- Holds the skins of a drone's tapered outer wing in shape, outboard of the aileron. 60 a year.
- Datum: on the chord line, at the middle of the spar's width; y aft, z up. The section is set 3° nose-up about it.
- Inside of the skins: chord 442, leading edge 133 ahead. Upper side: quarter ellipse 146 long and 47.7 high, a 106 blend, then a flat falling 11°. Lower side: 26.5 and 20.1, a 79.6 blend, then 3°.
- The spar passes through: 40 wide, z −11.2 to 41.4.
- A 20 mm square tube passes at (142.6, 4.2), its rear tilted 7° down, swept 5.4°. The 5.9 mm hinge rod is threaded through at (184.5, −0.9).
- 10 × 10 stringers run under the upper skin at y −53 and 86; a 6 mm rod runs in the leading edge.
- A 3 mm lamp lead passes near (−64, 14).
- Air load: 0.21 kN on this rib.

With 0.21 kN spread over the whole chord, stiffness against the thin skins matters more than strength. Birch plywood of 6 mm gives a broad edge to bond to and is cut on the laser without tools. Varnish keeps the damp out.

The wing tapers, so the outline is drawn for a slightly smaller section, less 0.15 mm for adhesive. The square-cut edge then fits at its narrower face.

The whole spar passes through one opening, 40.3 mm wide, which leaves strips of about 5 mm over and under it. The square tube runs at an angle, so its window is 21.1 mm wide but only 20.3 high.

The hinge rod gets 7.5 mm. It only passes here on its way in from the tip and must not bind. Notches take the stringers and the nose rod, and the lead has a 16 mm hole. There are no lightening holes.

The part in CadQuery (millimetres):

```python
"""Wing rib I."""

from math import atan, atan2, cos, degrees, pi, radians, sin, tan
import cadquery as cq

GLUE = 0.15
CABLE_HOLE = 16
WING_UPPER = (0.33, 0.24, 11)
WING_LOWER = (0.06, 0.18, 3)
EDGE_R = 0.001
WING_CHORD = 696
TIP_CHORD = 372
SPAN = 2400
SPAR_AT = 0.3
INCIDENCE = WING_LOWER[2]
RIB_T, END_RIB_T, RIB_CABLE = 6, 8, (-100, 22)
STRINGER = 10
STRINGER_POINTS = (9, 14)
NOSE_ROD = 6
CAP_WIDE = 40
RIB_STRIP = 5.5
AILERON_AT = 1425
SURFACE_CHORD = 125
HINGE_D = 6
BAR_AHEAD = 32
WING_BAR = 20


def chord_at(x):
    return WING_CHORD + (TIP_CHORD - WING_CHORD) * x / SPAN


def foil_points(shape, chord, out):
    """Half a section from its leading edge: the curved part, then the end of the flat and two points on the trailing edge."""
    nose, blend, slope, r = shape[0] * chord, shape[1] * chord, radians(shape[2]), EDGE_R * chord
    high = r / cos(slope) + tan(slope) * (chord - nose - blend / 2)
    points = [
        cq.Vector(nose * (1 - cos(u)), high * sin(u)) + cq.Vector(-high * cos(u), nose * sin(u)).normalized() * out
        for u in [pi / 2 * (k / 12) ** 1.3 for k in range(13)]
    ]
    points += [
        cq.Vector(nose + blend * f, high - tan(slope) * blend * f * f / 2) + cq.Vector(tan(slope) * f, 1).normalized() * out
        for f in (1 / 3, 2 / 3, 1)
    ]
    return points, [cq.Vector(chord + (r + out) * sin(u), (r + out) * cos(u)) for u in (slope, pi / 4, pi / 2)]


def foil_height(x, y, side=1):
    """How far the inside of the skin stands from the chord."""
    chord = chord_at(x)
    curve, tail = foil_points(WING_UPPER if side > 0 else WING_LOWER, chord, 0)
    points, y = curve + tail[:1], y + SPAR_AT * chord
    a, b = next((a, b) for a, b in zip(points, points[1:]) if b.x > y)
    return a.y + (b.y - a.y) * (y - a.x) / (b.x - a.x)


def rib_outline(x, thick):
    """A rib along its chord, x aft and y up; it fits the skin at its narrower face."""
    chord = chord_at(x + END_RIB_T / 2)
    upper, upper_tail = foil_points(WING_UPPER, chord, -GLUE)
    lower, lower_tail = ([cq.Vector(p.x, -p.y) for p in points] for points in foil_points(WING_LOWER, chord, -GLUE))
    return (
        cq.Workplane("XY", origin=(-SPAR_AT * chord, 0, -thick / 2))
        .spline(upper, tangents=[cq.Vector(0, 1), (upper_tail[0] - upper[-1]).normalized()], scale=False)
        .lineTo(upper_tail[0].x, upper_tail[0].y)
        .threePointArc(upper_tail[1], upper_tail[2])
        .threePointArc(lower_tail[1], lower_tail[0])
        .lineTo(lower[-1].x, lower[-1].y)
        .spline(lower[::-1], tangents=[(lower[-1] - lower_tail[0]).normalized(), cq.Vector(0, 1)], scale=False)
        .close()
        .extrude(thick)
    )


def wedge():
    """Sweep of the trailing edge, and the slopes of the upper and lower flats square to it."""
    sweep = atan((1 - SPAR_AT) * (WING_CHORD - TIP_CHORD) / SPAN)
    return degrees(sweep), *(degrees(atan(tan(radians(shape[2])) / cos(sweep))) for shape in (WING_UPPER, WING_LOWER))


def hinge_place(x):
    """The middle of a control surface's hinge: x along the hinge, y along the surface at neutral."""
    sweep, upper, lower = wedge()
    x += SURFACE_CHORD * sin(radians(sweep))
    return (
        cq.Location((x, (1 - SPAR_AT) * chord_at(x), 0), (0, 0, 1), -sweep)
        * cq.Location((0, 0, 0), (1, 0, 0), (lower - upper) / 2)
        * cq.Location((0, -SURFACE_CHORD, 0))
    )


def crossing(place, x):
    """Where the x axis of a place passes the rib at x, as a place in the rib's plane."""
    origin, x_end, y_end = (
        cq.Vector(*(place * cq.Location(p)).toTuple()[0]) for p in ((0, 0, 0), (1, 0, 0), (0, 1, 0))
    )
    x_dir, y_dir = x_end - origin, y_end - origin
    point = origin + x_dir * ((x - origin.x) / x_dir.x)
    return cq.Location((point.y, point.z, 0), (0, 0, 1), degrees(atan2(y_dir.z, y_dir.y)))


def skin_place(x, k):
    """Inside the upper skin at the k-th point of the rib's section: x along the skin, y out of it."""
    def spot(x, out):
        chord = chord_at(x)
        p = foil_points(WING_UPPER, chord, out)[0][k]
        return cq.Vector(x, p.x - SPAR_AT * chord, p.y)

    point = spot(x, 0)
    along, out = spot(x + 1, 0) - point, spot(x, 1) - point
    aft = along.cross(cq.Vector(0, out.z, -out.y)).cross(along)
    return cq.Location((point.y, point.z, 0), (0, 0, 1), degrees(atan2(aft.z, aft.y)))


def spar_edge(x, side):
    """Height of the outer spar's upper or lower face in the panel."""
    return side * (foil_height(x, 0, side) - RIB_STRIP - (0.001 * chord_at(x) if side > 0 else 0))


x = 1880
thick = RIB_T
deep = 2 * thick

hinge = hinge_place(AILERON_AT)
sweep = radians(wedge()[0])
low, high = spar_edge(x - thick / 2, -1) - GLUE, spar_edge(x - thick / 2, 1) + GLUE

rib = rib_outline(x, thick)

# the rod inside the leading edge
nose_end = NOSE_ROD + 3 * GLUE - SPAR_AT * chord_at(x)
rib = rib.cut(cq.Workplane("XY").box(20, NOSE_ROD + 2 * GLUE, deep).translate((nose_end - 10, 0, 0)))

# stringers under the upper skin
notch = (
    cq.Workplane("XY")
    .box(STRINGER + 3 * GLUE, 2 * STRINGER, deep, centered=(True, False, True))
    .translate((0, -STRINGER - 2 * GLUE, 0))
)
for point in STRINGER_POINTS:
    rib = rib.cut(cq.Workplane(obj=notch.val().moved(skin_place(x, point))))

# the square tube that carries the aileron's hinges
bar = crossing(hinge * cq.Location((0, -BAR_AHEAD - WING_BAR / 2, 0)), x)
window = (
    cq.Workplane("XY")
    .box((WING_BAR + END_RIB_T * sin(sweep)) / cos(sweep) + 2 * GLUE, WING_BAR + 2 * GLUE, deep)
    .edges("|Z")
    .fillet(2)
)
rib = rib.cut(cq.Workplane(obj=window.val().moved(bar)))

# the hinge's axis
pin = cq.Workplane("XY").cylinder(deep, (HINGE_D + 1.5) / 2)
rib = rib.cut(cq.Workplane(obj=pin.val().moved(crossing(hinge, x))))

# the spar and the cable hole stand square to the panel, the chord at its incidence
rib = rib.rotate((0, 0, 0), (0, 0, 1), -INCIDENCE)
rib = rib.cut(cq.Workplane("XY").box(CAP_WIDE + 2 * GLUE, high - low, deep).translate((0, (low + high) / 2, 0)))
cable_x, cable_y = (v * chord_at(x) / WING_CHORD for v in RIB_CABLE)
rib = rib.cut(cq.Workplane("XY").cylinder(deep, CABLE_HOLE / 2).translate((cable_x, cable_y, 0)))

result = rib
```
